- Where two members of a robot arm turn against each other, eighteen countersunk screws sit in a neck. This part covers them against splashes and gives a clean line.
- Datum: the fixed shoulder beside the neck, Ø91.
- Neck: Ø86.8, exposed for 5 mm from the shoulder. At 5 mm begins a Ø92 housing that turns at up to 180°/s and mustn't be rubbed.
- Screw heads: Ø4.7, centred 2.5 mm from the shoulder, just below the neck's surface.
- Steam, milk, coffee and daily wiping, at 5 to 40 °C.
- A technician must be able to remove and refit it by hand whenever the joint is changed.
- 1,500 a year.

A stretched ring needs no fastener and peels off by hand, so I use silicone, which bears steam and cleaning. It has a plain rectangular section and is cut from tube; there is nothing here that needs a mould.

The free bore is Ø82.5 against a Ø86.8 neck, so the ring grips with 5 % stretch. A bore of Ø86.2 would give 0.7 %, which is too light: from 20 to 40 °C silicone grows by about 0.6 % and the aluminium neck by 0.05 %, which would leave some 0.1 mm of grip on the diameter, less than extruded tube varies by. A loose ring can creep to the turning housing and rub. With the Ø82.5 bore, some 3.8 mm is left at 40 °C. Its hold during wiping still needs a test.

The free width is 4.7 mm, which the stretch narrows to about 4.6 mm on the neck. Placed 0.1 mm from the fixed shoulder, it leaves 0.3 mm to the turning housing. It covers all but about 0.15 mm of each screw head; a wider ring would use up the running gap.

The free outside is Ø87.3. On the neck it grows to about Ø91.5, between the diameters of its two neighbours, so no marked step catches a cloth.

The model, in CadQuery:

```python
"""Large band, drawn free. Z runs along the neck; z = 0 is the ring's end beside the fixed shoulder, 0.1 mm from it."""

import cadquery as cq

RUN = 0.1
BAND = 4.7  # free; the stretch narrows it to 4.6 on the neck
BAND_GRIP = 2.15  # on the radius, for 5 % stretch
BAND_WALL = 2.4  # free
BRANCH_UNDER = 0.5

r = 46  # barrel
SHELL_SEAT = 2

branch_r = r - BRANCH_UNDER
neck_r = branch_r - SHELL_SEAT - RUN
bore_r = neck_r - BAND_GRIP

result = cq.Workplane("XY").circle(bore_r + BAND_WALL).circle(bore_r).extrude(BAND)
```
